Behind each of five doors in a switchgear house hangs a steel screen of about 20 kg that swings open on two upright pivots. This bracket carries the lower pivot and the screen's weight. Datum: the pivot's axis, at the screen's underside.

- The pivot is a shoulder screw, 8 mm thick, with an M6 thread that points down.
- The partition that holds the bracket is a steel sheet whose face is 120 mm to the right of the axis.
- The front wall is 60 mm ahead of the axis.
- As the screen swings through 85°, its corner sweeps a radius of 21 mm round the axis.
- Two earthing wires end here, each with an M6 ring under a screw of its own: the door's comes from below, the screen's from above.
- Number needed: 200 a year. The house is welded and painted.

The bracket is a cantilever with three threads in it. A flat piece of 6.35 mm mild steel plate, laser cut, tapped M6, welded to the partition and painted, covers that without a bend. The plate holds six threads.

Its outline tapers from 80 mm at the weld to 28 mm just beyond the pivot, as the bending does. The screen's 200 N at 120 mm gives 24 N m at the weld, or 24 000 / 538 = 45 MPa. The wide foot also spreads the load over the thin partition.

The two earthing threads lie 50 and 90 mm from the pivot. Both are well outside the screen's 21 mm sweep, and 40 mm apart, so each ring has room for its screw's flange and a spanner. The wires take opposite faces, and neither has to be undone for the other. Paint under a ring or in its thread could leave door or screen unearthed. So before the house is painted, all three threads must be plugged, and a circle of 16 mm masked where each ring lies: on the lower face at 50 mm, on the upper face at 90 mm.

The part in CadQuery (millimetres):

```python
"""Screen foot bracket.

The origin lies on the pivot's axis, at the plate's underside; x points to the partition.
The screen's underside, which is the brief's datum, rests on the plate's top, at z = 6.35.
"""

import cadquery as cq

T = 3.04  # 11 gauge sheet, bent with an inside radius of one thickness; M6 is tapped in it, three pitches, in place of clinch nuts
PLATE = 6.35
BAY = 914
LAP = 32  # half of a partition's flange, which is centred on its bay line
SCREEN_PIVOT = (366, 66)
SCREEN_BRACKET = BAY / 2 + LAP - T - SCREEN_PIVOT[0]
BOND_BOLTS = (50, 90)  # along a screen's foot bracket: one from below for the door's wire, one from above for the screen's


def make_lug(reach, thread, width, foot, t=PLATE, more=()):
    """A welded lug with a tapped hole, and more along x; its foot lies at x = reach."""
    return (
        cq.Workplane("XY")
        .polyline([(reach, -foot / 2), (reach, foot / 2), (-14, width / 2), (-14, -width / 2)])
        .close()
        .extrude(t)
        .edges("|Z")
        .edges("<X")
        .fillet(6)
        .faces(">Z")
        .workplane(origin=(0, 0, 0))
        .pushPoints([(x, 0) for x in (0, *more)])
        .hole(thread)
    )


more = BOND_BOLTS

result = make_lug(SCREEN_BRACKET, 6, 28, 80, more=more)
```
